Two of these lugs hold the lower end of a lifting cylinder on a coconut dehusker, 80 a year. Take the cylinder's 20 mm pin as datum: the upright steel pad that carries the lugs has its face 58 mm behind the pin and reaches from 25 mm below it to 120 mm above, where a moving carriage comes to rest. The cylinder's eye is 40 mm across and sits between the lugs; its 50 mm barrel begins 41 mm above the pin on the same axis. The cylinder pushes down with up to 5.65 kN, shared by both lugs, outdoors.

Each lug takes 2.83 kN, 58 mm out from its support. An 8 mm S355 plate, laser-cut, does this as a flat bracket.

- **Eye:** 20 mm radius round a 20.2 mm hole, which leaves 9.9 mm of steel. Pressure under the pin is 2,830 / (20 × 8) = 18 MPa.
- **Arm:** 40 mm deep up to 25 mm from the pin. Bending there is 2,830 × 25 / 2,133 mm³ = 33 MPa.
- **Root:** it grows to 132 mm along the pad, for a long weld. The sloping edge keeps behind the barrel.
- **Top:** it ends 112 mm above the pin, 8 mm below the resting carriage, so the pad takes that contact.

The pin's hole is drilled through both lugs after welding, so that weld distortion cannot put the two out of line. The model shows it finished; the laser must cut it to only 18 mm, which leaves 1.1 mm all round for the drill.

The model, in build123d:

```python
"""Anchor. One of two lugs for the eye at the lifting cylinder's lower end, in the side view; the origin is the pin, and x runs back to the pad."""

from build123d import *

BEAM_H = 50
DECK_Z = 195  # top of the chassis beams, from the ground
COLUMN_Y = 70
ANCHOR_Z, ANCHOR_PAD, ANCHOR_LAND = DECK_Z - BEAM_H / 2, (56, 145, 15), 8  # the cylinder's lower pin, and the pad that carries the lugs
FEED_Y = -108
CLEVIS_T = 8
CLEVIS_BORE = 20.2
SLIDE_Z = 290
FEED_TUBE = 50  # tube's outside diameter
FEED_EYE = 40

r, back = FEED_EYE / 2, -FEED_Y - COLUMN_Y / 2 - ANCHOR_PAD[2]
top, knee = SLIDE_Z - ANCHOR_LAND - ANCHOR_Z, FEED_TUBE / 2
with BuildPart() as anchor:
    with BuildSketch():
        Circle(r)
        Polygon((0, -r), (back, -r), (back, top), (back - ANCHOR_LAND, top), (knee, r), (0, r), align=None)
        Circle(CLEVIS_BORE / 2, mode=Mode.SUBTRACT)
    extrude(amount=CLEVIS_T)

result = anchor.part
```
